Needed 2,500 times a year, this bracket is the moving core of a prosthetic finger and turns on a 3 mm spindle, the datum, with a bronze sector 3.98 mm thick and 8.5 mm in radius standing in its middle. It holds a 10 mm gearmotor whose axis runs forward 14 mm above the datum, with its face 3 mm behind, a 4 mm pilot and two M1.6 threads 7.5 mm apart, and an upright worm 8.2 mm across, 11 mm behind, in two flanged bushes of 4.4 mm whose flanges seat 3.7 mm above and below. A plastic finger tube is fixed against its front at 4 mm, motor leads pass to the rear, and behind 3 mm a cover leaves 12.6 mm of width, 15.8 mm to the rear and 19.7 mm upward, and an M1.6 screw holds it from one side, 4.3 mm behind the datum and 0.5 mm above it; a strap on the finger can push the worm upward along its axis with 528 N.

Three limbs do the work: one carries the gearhead, two hold the worm. Two cheeks, 1.7 mm thick, run down beside the sector to the spindle. So many slots in so small a part would need many milling set-ups, and 2,500 a year pay for a metal injection mould.

The upper worm limb decides the material, since a strap pulls the finger open and so drives the worm up against it. It is 2.1 mm thick at its root, where the sector's slot leaves 3.4 mm of width. There 528 N on a lever of 3.1 mm bend it to about 655 MPa; the same push downward would bend the lower limb, only 2 mm thick, to about 740 MPa, so 42CrMo4 is hardened to 42 HRC, with a yield near 1,100 MPa. Bush seats and the cheeks' lands are ground afterwards. The lands stand 4.04 mm apart and keep the worm centred on the sector.

In front, a 1 mm plate closes the cover's end. Two posts take the tube's screws, and a half sleeve over the motor has a slot for a cross key, so the tube is held on both its palm side and its back.

The model, in CadQuery:

```python
"""Gear bracket."""

import math
import cadquery as cq

TUBE_Z = 14
MOTOR_D = 10
MOTOR_X = -3
PILOT_D = 4
FACE_SCREW_Y = 3.75
MOTOR_WALL = 2
MODULE = 0.6
WHEEL_TEETH = 25
WORM_PITCH_D = 7
WHEEL_PITCH_R = MODULE * WHEEL_TEETH / 2
WORM_X = -WHEEL_PITCH_R - WORM_PITCH_D / 2
WHEEL_W = 4
HUB_R = 3
RIM_R = 8.5
SPINDLE_D = 3
RUN = 0.03
LEAD_IN = 0.2
BUSH_D = 4.4
BRACKET_HALF, SLOT_HALF, SLOT_X, SLOT_Z, CHEEK_TOP = 3.8, WHEEL_W / 2 + 0.1, -7.9, RIM_R, 8.8
LAND_Y, LAND_Z = WHEEL_W / 2 + 0.02, 2.2  # a ground land in each cheek centres the worm in the wheel's throat
LIMB_IN, LIMB_OUT, LIMB_X, WINDOW_X = 3.7, 5.7, -14.3, -6.7
PLATE_X, PLATE_T, PLATE_BOTTOM, TAB_Y, TAB_Z = 3, 1, 1, 6.3, (9.4, 11)
WEB = [(5.9, 11.5), (5.9, 15), (5.6, 16)]  # beside the gearhead, from its limb to the plate
POST_X, POST_Y, POST_Z, FLANGE_SCREW = 8.2, (2.1, 5.6), (2.35, 6.2), (6.2, 3.8)
LEAD_HOLE = (4.9, 7.6)
LEAD_HOLE_D = 1.8
DOME_HALF = 7.5
DOME_TOP = 20.9
DOME_SCREW, DOME_BOSS_D, DOME_BOSS_Y = (-4.3, 0.5), 3.4, 6.2
FLANGE_X = PLATE_X + PLATE_T
KEY_X, KEY_T, KEY_Z, KEY_PLAY = 7.6, 1, 18.6, 0.04
SADDLE_R, SADDLE_END, SADDLE_Z = 5.7, 9.6, 15.8  # the bracket's half sleeve that the key passes
CORNER_R = 1.3


def polar(r, angle):
    return r * math.cos(math.radians(angle)), r * math.sin(math.radians(angle))


def across(x):
    return cq.Workplane("YZ", origin=(x, 0, 0))


def pad(xs, ys, zs):
    """A square feature between two values on each axis."""
    return (
        cq.Workplane("XY")
        .box(abs(xs[1] - xs[0]), abs(ys[1] - ys[0]), abs(zs[1] - zs[0]))
        .translate((sum(xs) / 2, sum(ys) / 2, sum(zs) / 2))
    )


def bracket_room():
    """The slot for the wheel with its two lands, and the ways through the plate for gearhead and leads."""
    room = pad((SLOT_X, FLANGE_X), (-SLOT_HALF, SLOT_HALF), (-10, SLOT_Z + 1.6)).edges("|X").fillet(1.6)
    for s in (-1, 1):
        room = room.cut(pad((SLOT_X, FLANGE_X), (s * LAND_Y, s * SLOT_HALF), (-LAND_Z, LAND_Z)))
    gearhead = across(MOTOR_X).center(0, TUBE_Z).circle((MOTOR_D + 0.1) / 2).extrude(SADDLE_END - MOTOR_X)
    leads = across(PLATE_X).center(*LEAD_HOLE).circle(LEAD_HOLE_D / 2).extrude(PLATE_T)
    return room.union(gearhead).union(leads)


def saddle():
    half = math.sqrt(SADDLE_R**2 - (SADDLE_Z - TUBE_Z) ** 2)
    return (
        across(FLANGE_X)
        .moveTo(-half, SADDLE_Z)
        .threePointArc((0, TUBE_Z + SADDLE_R), (half, SADDLE_Z))
        .close()
        .extrude(SADDLE_END - FLANGE_X)
    )


def bracket_blank():
    """Three limbs: one carries the gearhead, two hold the worm. Its plate shows between dome and tube."""
    wall_top = TUBE_Z + 4.1
    wall_x = MOTOR_X - MOTOR_WALL
    dip_x, dip_z = polar(CORNER_R, -45)
    corners = [(wall_x, CHEEK_TOP - 0.6), (SLOT_X, LIMB_OUT), (WINDOW_X, LIMB_IN), (WINDOW_X, -LIMB_IN)]
    bracket = (
        cq.Workplane("XZ")
        .moveTo(PLATE_X, 0)
        .lineTo(PLATE_X, CHEEK_TOP)
        .threePointArc(
            (PLATE_X - CORNER_R + dip_x, CHEEK_TOP + dip_z),
            (PLATE_X - CORNER_R, CHEEK_TOP - CORNER_R),
        )
        .lineTo(MOTOR_X + CORNER_R, CHEEK_TOP - CORNER_R)
        .threePointArc((MOTOR_X + CORNER_R - dip_x, CHEEK_TOP + dip_z), (MOTOR_X, CHEEK_TOP))
        .lineTo(MOTOR_X, wall_top)
        .lineTo(wall_x, wall_top)
        .lineTo(wall_x, CHEEK_TOP - 0.6)
        .lineTo(SLOT_X, LIMB_OUT)
        .lineTo(LIMB_X, LIMB_OUT)
        .lineTo(LIMB_X, LIMB_IN)
        .lineTo(WINDOW_X, LIMB_IN)
        .lineTo(WINDOW_X, -LIMB_IN)
        .lineTo(LIMB_X, -LIMB_IN)
        .lineTo(LIMB_X, -LIMB_OUT)
        .lineTo(-7, -LIMB_OUT)
        .lineTo(*polar(HUB_R, -70))
        .threePointArc(polar(HUB_R, -35), (PLATE_X, 0))
        .close()
        .extrude(BRACKET_HALF, both=True)
        .edges("|Y")
        .filter(lambda e: any(math.hypot(e.Center().x - x, e.Center().z - z) < 0.01 for x, z in corners))
        .fillet(CORNER_R)
    )

    web = [(BRACKET_HALF, CHEEK_TOP - 0.1), *WEB]
    bracket = bracket.union(
        across(wall_x).polyline(web + [(-y, z) for y, z in web[::-1]]).close().extrude(PLATE_X - wall_x)
    )

    # round on the back, square on the palm side
    plate = (
        across(PLATE_X)
        .moveTo(-DOME_HALF, DOME_TOP - DOME_HALF)
        .lineTo(-DOME_HALF, PLATE_BOTTOM)
        .lineTo(DOME_HALF, PLATE_BOTTOM)
        .lineTo(DOME_HALF, DOME_TOP - DOME_HALF)
        .threePointArc((0, DOME_TOP), (-DOME_HALF, DOME_TOP - DOME_HALF))
        .close()
        .extrude(PLATE_T)
        .edges("|X and <Z")
        .fillet(1.5)
    )
    bracket = bracket.union(plate)

    for s in (-1, 1):
        bracket = bracket.union(pad((FLANGE_X, POST_X), [s * y for y in POST_Y], POST_Z))
        bracket = bracket.cut(pad((PLATE_X, FLANGE_X), (s * TAB_Y, s * DOME_HALF), TAB_Z))
    bracket = bracket.union(saddle())
    bracket = bracket.cut(pad((KEY_X - KEY_PLAY, KEY_X + KEY_T + KEY_PLAY), (-10, 10), (KEY_Z, 25)))
    bracket = bracket.union(
        cq.Workplane("XZ").center(*DOME_SCREW).circle(DOME_BOSS_D / 2).extrude(DOME_BOSS_Y)
    )
    return bracket.cut(bracket_room())


flange_screws = (
    cq.Workplane("XY")
    .pushPoints([(FLANGE_SCREW[0], s * FLANGE_SCREW[1]) for s in (-1, 1)])
    .circle(1.6 / 2)
    .extrude(CHEEK_TOP)
)
dome_screw = cq.Workplane("XZ").center(*DOME_SCREW).circle(1.6 / 2).extrude(DOME_BOSS_Y)
pilot = across(MOTOR_X).center(0, TUBE_Z).circle(PILOT_D / 2).extrude(-MOTOR_WALL)
face_screws = (
    across(MOTOR_X)
    .pushPoints([(-FACE_SCREW_Y, TUBE_Z), (FACE_SCREW_Y, TUBE_Z)])
    .circle(1.7 / 2)
    .extrude(-MOTOR_WALL)
)
spindle = cq.Workplane("XZ").circle((SPINDLE_D + RUN) / 2).extrude(DOME_HALF, both=True)
# A chamfer at the mouth of a hole.
lead_in = cq.Workplane(
    obj=cq.Solid.makeCone(
        SPINDLE_D / 2 + LEAD_IN,
        SPINDLE_D / 2 - 0.3,
        LEAD_IN + 0.3,
        cq.Vector(0, BRACKET_HALF, 0),
        cq.Vector(0, -1, 0),
    )
)
bushes = cq.Workplane("XY").center(WORM_X, 0).circle(BUSH_D / 2).extrude(LIMB_OUT, both=True)

result = (
    bracket_blank()
    .cut(flange_screws)
    .cut(dome_screw)
    .cut(pilot)
    .cut(face_screws)
    .cut(spindle)
    .cut(lead_in)
    .cut(bushes)
)
```
